Please design the shaft of a stepper motor with a holding brake. Positions run back from the mounting face.

- Customer's coupling: 6.35 mm diameter, +0/−0.013, out to −20.6 mm; 52 N radial at the tip, 10 N axial, 0.8 N·m.
- Two bearings, 10 × 22 × 6 mm, at 3 to 9 mm and 45 to 51 mm.
- Two toothed steel cores from 13.5 to 40 mm with an axially magnetised ring between them. Their 12.5 mm bores have a tongue 2.98 mm wide that reaches to 5.35 mm from the axis.
- Brake body: 10.5 mm bore, from 68.5 to 90.5 mm.
- Brake hub: 8 mm bore, from 92.8 to 104.8 mm, with an M3 set screw at 101.8 mm; 0.4 N·m.

The rotor runs 0.07 mm from the stator, so its teeth are finished on this shaft. Quantity: 6,000 a year.

The ring magnet rules out magnetic steel, which would carry its flux past the cores. Stainless 303 is non-magnetic and turns well.

Diameters fall away from a 14 mm collar in both directions, so every part slides on from its own end. The collar stops the front bearing and the front core. Journals are 10 k5 and the core seat is 12.47 mm, both ground, with reliefs at their shoulders. Centres in both ends serve this grinding and that of the rotor teeth.

A 3 mm keyway, its floor 5.25 mm from the axis, takes the tongues. The 9.3 mm neck clears the brake's bore by 0.6 mm all round. A shoulder at 92.8 mm stops the hub on its 7.97 mm seat, and a flat takes the set screw.

An R1.5 blend joins output end and journal. Bending where it starts is 52 × 22.1 / 25.1 = 46 MPa.

The model, in build123d:

```python
"""Shaft. z = 0 in the flange face."""

from math import radians, tan
from build123d import *

FRONT_L = 12
STACK_L = 30
REAR_L = 28
STACK_END = FRONT_L + STACK_L
REAR_END = STACK_END + REAR_L
SPIGOT_H = 1
LEAD_IN = 0.3
BRAKE_SEAT_H = 1.5
CORE_BORE = 12.5
KEYWAY_W, KEYWAY_FLOOR = 3, 5.25
ROTOR_AT = FRONT_L + SPIGOT_H + 0.5  # front face of the cores
BEARING_W = 6
FRONT_BEARING_AT = 3
REAR_BEARING_AT = STACK_END + 3
BRAKE_AT = REAR_END - BRAKE_SEAT_H
BRAKE_L = 22
BRAKE_GAP = 0.2
ARMATURE_T = 2.5
ARMATURE_AT = BRAKE_AT + BRAKE_L + BRAKE_GAP
DISC_AT = ARMATURE_AT + ARMATURE_T
HUB_L = 12
HUB_AT = DISC_AT - 0.4  # in a recess of the armature, 0.85 clear of its floor
SHAFT_D = 6.35
SHAFT_OUT = 20.6
TIP_CHAMFER = 0.5
CENTRE_D = 1.6
BLEND_R = 1.5
JOURNAL_D = 10.004  # 10 k5: on average it takes 6 of the 15 um that a C3 bearing has
JOURNAL_END = REAR_BEARING_AT + BEARING_W + 0.5
COLLAR_D = 14  # between the front bearing and the cores
CORE_SEAT_D = CORE_BORE - 0.03
RELIEF_W, RELIEF_H = 1, 0.2  # at each shoulder of a ground seat
RELIEFS = [(JOURNAL_D, FRONT_BEARING_AT + BEARING_W - RELIEF_W), (CORE_SEAT_D, ROTOR_AT), (JOURNAL_D, REAR_BEARING_AT)]
NECK_D = 9.3
TAIL_BORE = 8
TAIL_D = TAIL_BORE - 0.03
SHAFT_END = HUB_AT + HUB_L + 1
FLAT_AT, FLAT_L = 3.5, 7
ON_BASE = (Align.CENTER, Align.CENTER, Align.MIN)


def lean(run, angle):
    return run * tan(radians(angle))


collar_at = FRONT_BEARING_AT + BEARING_W
steps = [(SHAFT_D, -SHAFT_OUT, FRONT_BEARING_AT), (JOURNAL_D, FRONT_BEARING_AT, JOURNAL_END), (COLLAR_D, collar_at, ROTOR_AT),
         (CORE_SEAT_D, ROTOR_AT, REAR_BEARING_AT), (NECK_D, JOURNAL_END, HUB_AT), (TAIL_D, HUB_AT, SHAFT_END)]
with BuildPart() as shaft:
    with BuildSketch(Plane.XZ) as section:
        for d, start, end in steps:
            with Locations((0, start)):
                Rectangle(d / 2, end - start, align=Align.MIN)
        with Locations(*[(d / 2 - RELIEF_H, z) for d, z in RELIEFS]):
            Rectangle(RELIEF_H, RELIEF_W, align=Align.MIN, mode=Mode.SUBTRACT)

        def corner(d, z):
            return section.vertices().sort_by_distance((d / 2, z))[0]

        fillet(corner(SHAFT_D, FRONT_BEARING_AT), BLEND_R)
        chamfer([corner(SHAFT_D, -SHAFT_OUT), corner(COLLAR_D, collar_at), corner(TAIL_D, SHAFT_END)], TIP_CHAMFER)
        chamfer([corner(JOURNAL_D, FRONT_BEARING_AT), corner(CORE_SEAT_D, REAR_BEARING_AT), corner(JOURNAL_D, JOURNAL_END)], LEAD_IN)
    revolve(axis=Axis.Z)
    with Locations(Pos(Z=-SHAFT_OUT), Location((0, 0, SHAFT_END), (180, 0, 0))):
        Cone(CENTRE_D / 2, 0, lean(CENTRE_D / 2, 60), align=ON_BASE, mode=Mode.SUBTRACT)
    with Locations((0, FLAT_AT, SHAFT_END)):
        Box(TAIL_BORE, TAIL_BORE, FLAT_L, align=(Align.CENTER, Align.MIN, Align.MAX), mode=Mode.SUBTRACT)
    # keyway, from the collar out through the rear shoulder
    with BuildSketch(Plane.ZX.offset(KEYWAY_FLOOR)):
        with Locations(((ROTOR_AT + REAR_BEARING_AT) / 2, 0)):
            SlotCenterToCenter(REAR_BEARING_AT - ROTOR_AT, KEYWAY_W)
    extrude(amount=COLLAR_D, mode=Mode.SUBTRACT)

result = shaft.part
```
